This pulley sits on a servo motor and drives a round-tooth belt of 5 mm pitch, 20 mm wide, with 16 teeth. Measured from the motor's flange face, the 14 mm shaft ends at 30; its 5 x 5 key, round at both ends, runs from 6.5 to 16.5 and stands 2 mm proud; the belt is centred at 27.5. A slit clamp collar of 19 mm bore lies at 7 to 17 and also guides the belt's inner edge, while a ring of 18 mm bore, 1.5 mm thick, guides the outer edge from 38. The pulley must grip the shaft without play through constant reversals at 3.81 N m and 3,000 rpm, under a belt pull of 300 N. One goes into each of 400 axes a year.

Sixteen teeth leave little metal: the grooves reach down to a radius of 10.0 mm and the bore takes 7. A normal keyway, 2.3 mm deep, would leave 0.7 mm under a groove. So the key has to act outside the teeth.

I turn the pulley from toothed 6061 bar with a plain sleeve, 10.5 mm long and 18.98 mm across, on the motor side. A 5 mm slot milled right across the sleeve, 10 mm deep, does three jobs. It takes the key, it parts the sleeve into two jaws that the collar closes on the shaft, and its floor meets the key's end at 16.5 and sets the pulley's position.

Even if the key carried all the torque, 3.81 / 0.007 = 544 N on 2 x 5 mm of flank is 54 MPa. The toothed face is 21 mm wide. On the far side an 18.04 mm spigot takes the guide ring with a light press, and its rim is staked over.

CAD program (build123d, mm):

```python
"""Motor pulley. A slot parts its sleeve into two jaws, which the hub, a slit clamp collar, clamps to the shaft. The motor's key lies in that slot, and its end stops the pulley.

z = 0 is the motor-side end of the teeth, 17 mm from the motor's flange face; +z points away from the motor.
"""

import math
from build123d import *

SMALL_LEAD_IN = 0.3
SLIP, PRESS = 0.02, 0.04  # clearance of a pilot or hub; interference of a flange on its pulley
LIP_W, LIP_H = 0.4, 0.3  # the rim that is staked over each flange
HTD5 = {"pitch": 5, "land": 0.57, "back": 1.17, "tooth": (1.8, 1.44, 0.97, 2.06), "width": 20}  # may pull 360 N; the motor's peak pulls 300
TOOTH_PLAY = 0.06
MOTOR_TEETH = 16
FLANGE_T = 1.5
TRANSFER_FACE = 21
MOTOR_SPIGOT_D = 18
MOTOR_SLEEVE_D = 19
MOTOR_SLEEVE_L = 10.5
MOTOR_HUB_D = 36
MOTOR_KEY = (5, 10, 3, 2.3, 0.3)
MOTOR_SHAFT_D = 14
UP = (Align.CENTER, Align.CENTER, Align.MIN)
CUT = Mode.SUBTRACT


def outline(points, mode=Mode.ADD):
    with BuildLine() as line:
        Polyline(*points, close=True)
    make_face(line.edges(), mode=mode)


def turned(profile):
    """A piece turned about z from its half section of (radius, z)."""
    with BuildPart() as piece:
        with BuildSketch(Plane.XZ):
            outline(profile)
        revolve(axis=Axis.Z)
    return piece.part


def toothed_wire(form, count, at, play=0.0):
    """Teeth along a pitch line; at(s, h) is the point s along it and h outside it."""
    root, shoulder, low, crown = [size + play for size in form["tooth"]]
    edges = []
    for k in range(count):
        s, land = k * form["pitch"], -form["land"]
        a, b, c, d = at(s - root, land), at(s - shoulder, land - low), at(s + shoulder, land - low), at(s + root, land)
        tip = Edge.make_three_point_arc(b, at(s, land - crown), c) if crown > low else Edge.make_line(b, c)
        edges += [Edge.make_line(a, b), tip, Edge.make_line(c, d), Edge.make_line(d, at(s + form["pitch"] - root, land))]
    return Wire(edges)


def pulley_section(form, teeth):
    """Drawn toothed bar, with a groove on +x."""
    r = teeth * form["pitch"] / (2 * math.pi)
    return Face(toothed_wire(form, teeth, lambda s, h: ((r + h) * math.cos(s / r), (r + h) * math.sin(s / r)), TOOTH_PLAY))


def spigot(d, z0, z1, staked=False):
    """Profile of a seat from its shoulder at z0 to its end at z1. A ring punch stakes its rim over the flange."""
    r, way = d / 2, math.copysign(1, z1 - z0)
    if not staked:
        return [(r, z0), (r, z1 - way * SMALL_LEAD_IN), (r - SMALL_LEAD_IN, z1)]
    return [(r, z0), (r, z1), (r + LIP_W, z1), (r + LIP_W, z1 + way * LIP_H), (r - LIP_W, z1 + way * LIP_H), (r - 2 * LIP_W, z1 - 2 * way * LIP_H), (r - 4 * LIP_W, z1)]


def pulley(form, teeth, face, profile):
    with BuildPart() as wheel:
        add(turned(profile))
        with BuildSketch(Plane.XY.offset(face[0])):
            add(pulley_section(form, teeth))
            Circle(max(r for r, _ in profile) - 1, mode=CUT)
        extrude(amount=face[1] - face[0])
    return wheel.part


staked = True

r, e, end = MOTOR_SHAFT_D / 2, SMALL_LEAD_IN, TRANSFER_FACE + FLANGE_T
profile = [(r, e - MOTOR_SLEEVE_L), (r + e, -MOTOR_SLEEVE_L), *spigot(MOTOR_SLEEVE_D - SLIP, 0, -MOTOR_SLEEVE_L)[::-1],
           *spigot(MOTOR_SPIGOT_D + PRESS, TRANSFER_FACE, end, staked), (r + e, end), (r, end - e)]
with BuildPart() as wheel:
    add(pulley(HTD5, MOTOR_TEETH, (0, TRANSFER_FACE), profile))
    with Locations((0, 0, -MOTOR_SLEEVE_L)):
        Box(MOTOR_HUB_D, *MOTOR_KEY[:2], align=UP, mode=CUT)

result = wheel.part
```
